Design the tray in the belly of an inspection drone; it carries the battery and a camera turret. Datum: craft centre, y to the rear, mm.

- Six 6 mm posts hold it from above, M3, at (±71, ±96) and (±50, −10).
- The turret's axis is at (0, −60). Its 45 mm coupling is lowered through the tray; afterwards a 32 mm stem sways there. It rests on four rubber balls, 18 across with 9 mm necks, at ±33 and ±32 from that axis, and puts up to 24 N on them.
- The soft-cased battery, 177 x 66 x 58 and 1.35 kg, lies straight on the tray, long side across, centred at (0, 32). Its cage takes M3 screws at (±66, −9) and (±66, 73).
- The belly shell hangs below on M3 standoffs, 4.2 across, at (±58, ±96).
- An M7 push button sits at (0, 90).

The shell leaves 240 x 255. We build 100 a year.

Everything sits on one level, so a flat sheet does the job: 1.5 mm 6061, cut by laser, with no tool to pay for.

The turret hole is 48 mm. It passes the 45 mm coupling, then leaves the 32 mm stem 8 mm to sway on every side. Around it the tray narrows to 88 mm, which still supports the rubber balls across their full 84 mm. The ball holes are 9 mm, so the necks snap in.

Behind, the tray widens to 160 mm for the cage's feet and the rear posts. Six windows take out weight under and behind the battery. Because the soft pack slides over their edges, the whole tray is tumbled before it is anodised.

The standoffs for the shell are clinched into 4.2 mm holes, so the shell's screws go in from below without a nut to hold.

CAD program (CadQuery, mm):

```python
"""Tray."""

import cadquery as cq

TURRET_Y = -60
CLEAR = {2: 2.4, 2.5: 2.9, 3: 3.4, 4: 4.5, 6: 6.6}  # clearance holes
THIN = 1.5
BATTERY_Y = 32
WINDOW_R = 4
TRAY_POSTS = [(s * x, y) for s in (-1, 1) for x, y in ((71, -96), (50, -10), (71, 96))]
TUB_STANDOFFS = [(x, y) for x in (-58, 58) for y in (-96, 96)]
TRAY_PLAN = [(78, -103), (78, -89), (44, -72), (44, -24), (80, -12), (80, 103)]
TRAY_WINDOWS = [(-24, 32, 40, 62), (24, 32, 40, 62), (-62, 32, 22, 46), (62, 32, 22, 46), (-31, 85, 38, 20), (31, 85, 38, 20)]
SWITCH_AT = (0, 90)
SWITCH_HOLE = 7.2
CAGE_FOOT_X = 66
CAGE_SCREW_Y = 41
DAMPERS = [(x, y) for x in (-33, 33) for y in (-32, 32)]
DAMPER_NECK = 9
BELLY_HOLE = 48


def corners(x, y=None):
    return [(i * x / 2, j * (y or x) / 2) for i in (-1, 1) for j in (-1, 1)]


CLINCH_HOLE = {2.5: 4.2, 3: 4.2}
CAGE_POINTS = corners(2 * CAGE_FOOT_X, 2 * CAGE_SCREW_Y)

tray = (
    cq.Workplane("XY")
    .polyline(TRAY_PLAN + [(-x, y) for x, y in TRAY_PLAN[::-1]])
    .close()
    .extrude(THIN)
    .edges("|Z")
    .fillet(6)
)

for x, y, w, h in TRAY_WINDOWS:
    window = cq.Workplane("XY").center(x, y).rect(w, h).extrude(THIN).edges("|Z").fillet(WINDOW_R)
    tray = tray.cut(window)

for points, d in (
    ([(x, y + BATTERY_Y) for x, y in CAGE_POINTS], CLEAR[3]),
    ([(0, TURRET_Y)], BELLY_HOLE),
    ([(x, y + TURRET_Y) for x, y in DAMPERS], DAMPER_NECK),
    (TRAY_POSTS, CLEAR[3]),
    (TUB_STANDOFFS, CLINCH_HOLE[3]),
    ([SWITCH_AT], SWITCH_HOLE),
):
    tray = tray.faces(">Z").workplane(origin=(0, 0, 0)).pushPoints(points).hole(d)

result = tray
```
